On each flank of a robot's body a seam and four steel M4 countersunk screws have to disappear under a trim strip that a technician can take off without tools. It lies in a round-ended recess 36 mm wide and 365 mm long, from 420 to 785 mm above the floor, 1.5 mm deep in a body of 215 mm radius that flares outward below 560 mm, in an arc that starts upright there and reaches 245 mm radius at 242 mm above the floor. The screw heads' tops lie 212.8 mm from the robot's middle plane, 9.5 mm to each side of the seam, at 518 and 750 mm up. Trolleys brush past it, disinfectant gets on it daily, and 2,000 are needed a year.

The screws are steel and already in the right places, so magnets can hold the strip: four of 6 x 2 mm, glued into its back, each landing on a screw head. Nothing shows, and it pulls off by hand.

I mould it in opaque dark grey polycarbonate, which hides the screws and magnets and takes knocks from trolleys; the disinfectant has to be tried on it. Front and back both follow the body's curve and flare, so the gap stays even over the full length.

The outline is 0.3 mm smaller than the recess all round. The back stands 0.3 mm off the recess floor, so the magnets touch the screws before the strip touches the body. It is 2.9 mm thick and stands 1.7 mm proud, which gives fingernails an edge. The 6.2 mm magnet pockets are about 1.2 mm deep at the upper screws and 0.7 mm at the lower, where the body flares, and leave at least 1.5 mm of plastic in front.

The model, in FreeCAD:

```python
"""Side insert."""

import math
import FreeCAD as App
import Part
from FreeCAD import Vector

SIDES = (1, -1)
SKIRT_R = 245
RING_Z1 = 242
COVER_PLAY = 0.3
BODY_R = 215
FLARE_Z = 560
INSERT_Z0, INSERT_Z1, INSERT_W, INSERT_DEPTH, INSERT_T = 420, 785, 36, 1.5, 3.2
BODY_SCREW_Y = 9.5
BODY_SCREW_ZS = (518, 750)
BODY_SCREW_X = 212.8
MAGNET_D, MAGNET_T, INSERT_GAP = 6, 2, 0.3  # each insert stands on four magnets, on the screws' heads
CAP_TOP_Z = 1000


def body_skin(inset):
    # the profile lies on the -x side, which keeps the seam away from the insert
    waist, foot = Vector(inset - BODY_R, 0, FLARE_Z), Vector(inset - SKIRT_R, 0, RING_Z1)
    # the flare's arc leaves the waist straight down
    dx, dz = SKIRT_R - BODY_R, FLARE_Z - RING_Z1
    radius = (dx**2 + dz**2) / (2 * dx)
    half = math.atan2(dx, dz)
    middle = waist + Vector(-radius * (1 - math.cos(half)), 0, -radius * math.sin(half))
    flare = Part.Arc(waist, middle, foot).toShape()
    rest = Part.makePolygon([
        foot,
        Vector(0, 0, RING_Z1),
        Vector(0, 0, CAP_TOP_Z),
        Vector(inset - BODY_R, 0, CAP_TOP_Z),
        waist,
    ])
    profile = Part.Face(Part.Wire([flare] + rest.Edges))
    return profile.revolve(Vector(0, 0, 0), Vector(0, 0, 1), 360)


def insert_outline(x, grow):
    r = INSERT_W / 2 + grow
    z0, z1 = INSERT_Z0 - grow, INSERT_Z1 + grow
    a, b = Vector(x, r, z0 + r), Vector(x, r, z1 - r)
    c, d = Vector(x, -r, z1 - r), Vector(x, -r, z0 + r)
    return Part.Face(Part.Wire([
        Part.LineSegment(a, b).toShape(),
        Part.Arc(b, Vector(x, 0, z1), c).toShape(),
        Part.LineSegment(c, d).toShape(),
        Part.Arc(d, Vector(x, 0, z0), a).toShape(),
    ]))


def insert_form():
    block = insert_outline(BODY_R - 10, -COVER_PLAY).extrude(Vector(30, 0, 0))
    return block.common(body_skin(INSERT_DEPTH - INSERT_T))


def insert_core():
    magnets = [
        Part.makeCylinder((MAGNET_D + 0.2) / 2, 2 * MAGNET_T, Vector(BODY_SCREW_X - MAGNET_T, y, z), Vector(1, 0, 0))
        for y, z in BODY_SCREWS
    ]
    return body_skin(INSERT_DEPTH - INSERT_GAP).fuse(magnets)


BODY_SCREWS = [(s * BODY_SCREW_Y, z) for z in BODY_SCREW_ZS for s in SIDES]

result = insert_form().cut(insert_core())
Part.show(result)
```
